An encoder's circuit board must stand at a fixed height over a glass disc on a motor's shaft. This part is the spacer and the wall round the disc. All sizes are in mm from the machined face it stands on.
- It drops into a ring 65 across inside and 2.5 high.
- The board is 64 across and its underside lies at 13, within 0.1. Three M3 screws at radius 27, at 90° and every 120°, clamp board and spacer to the face.
- Two 3 mm dowels at radius 27, at 0 and 120°, rise from the face to place the board; they must not be disturbed.
- The disc, 46 across, turns between 8.5 and 9.5. It is already mounted and set when this part goes on.
- About 90 °C in service, with no dust shed on the optics.
- 12,000 a year.

Because the disc is already on the shaft, this part has to pass over it. The floor therefore has a bore of 47.6, which leaves 0.8 all round.

At 90 °C, under clamped screws, the height must not creep. I mould it in PPS with 40 % glass. Three posts rise to 13 and carry the board directly under the screw heads, so the clamping force goes straight down through them. They are slots in plan, 6.2 wide, and keep about 0.9 from the disc's edge.

The outside is 64.7, an easy fit in the ring, since the dowels place the board. Their holes here are about 3.5 across, so the moulding never touches them. The floor is 2 thick and the wall a little less towards the top, with draft on both sides. A flat 0.6 deep on the rim leaves room for the gate's stub inside the ring.

The part in CadQuery (millimetres):

```python
"""Encoder body. A wall round the disc, with three posts that carry the board."""

from math import cos, radians, sin
import cadquery as cq

CLEAR = {3: 3.4, 4: 4.5, 6: 6.6}
ENCODER_D = 64.7
ENCODER_H = 13
ENCODER_WALL = 2
ENCODER_BORE = 47.6
ENCODER_R = 27
POST_ANGLE = 90
GATE_FLAT = 0.6
DOWEL_ANGLES = (0, 120)


def polar(r, angle):
    return r * cos(radians(angle)), r * sin(radians(angle))


def dowels():
    return [polar(ENCODER_R, angle) for angle in DOWEL_ANGLES]


r, wall, bore = ENCODER_D / 2, ENCODER_WALL, ENCODER_BORE / 2
body = (
    cq.Workplane("XZ")
    .polyline([(bore, 0), (r, 0), (r - 0.25, ENCODER_H), (r - wall + 0.15, ENCODER_H), (r - wall - 0.1, wall), (bore + 0.1, wall)])
    .close()
    .revolve(360, (0, 0, 0), (0, 1, 0))
    .edges(cq.selectors.RadiusNthSelector(2))  # the foot of the wall, inside
    .fillet(0.8)
)

flat = [(-r - 1, 0), (GATE_FLAT - r, 0), (GATE_FLAT + 0.25 - r, ENCODER_H), (-r - 1, ENCODER_H)]  # room for the gate's vestige
body = body.cut(cq.Workplane("YZ").polyline(flat).close().extrude(r, both=True))

posts = (
    cq.Workplane("XY", origin=(0, 0, wall / 2))
    .polarArray(ENCODER_R + 1, POST_ANGLE, 360, 3)
    .slot2D(2 + 6.2, 6.2)
    .extrude(ENCODER_H - wall / 2, taper=0.7)
)
body = body.union(posts)

screw_hole = cq.Solid.makeCone(CLEAR[3] / 2 + 0.05, CLEAR[3] / 2 - 0.1, ENCODER_H)
body = body.cut(
    cq.Workplane("XY")
    .polarArray(ENCODER_R, POST_ANGLE, 360, 3)
    .eachpoint(lambda loc: screw_hole.moved(loc))
)

dowel_hole = cq.Solid.makeCone(CLEAR[3] / 2 + 0.1, CLEAR[3] / 2, wall)
body = body.cut(
    cq.Workplane("XY")
    .pushPoints(dowels())
    .eachpoint(lambda loc: dowel_hole.moved(loc))
)

result = body
```
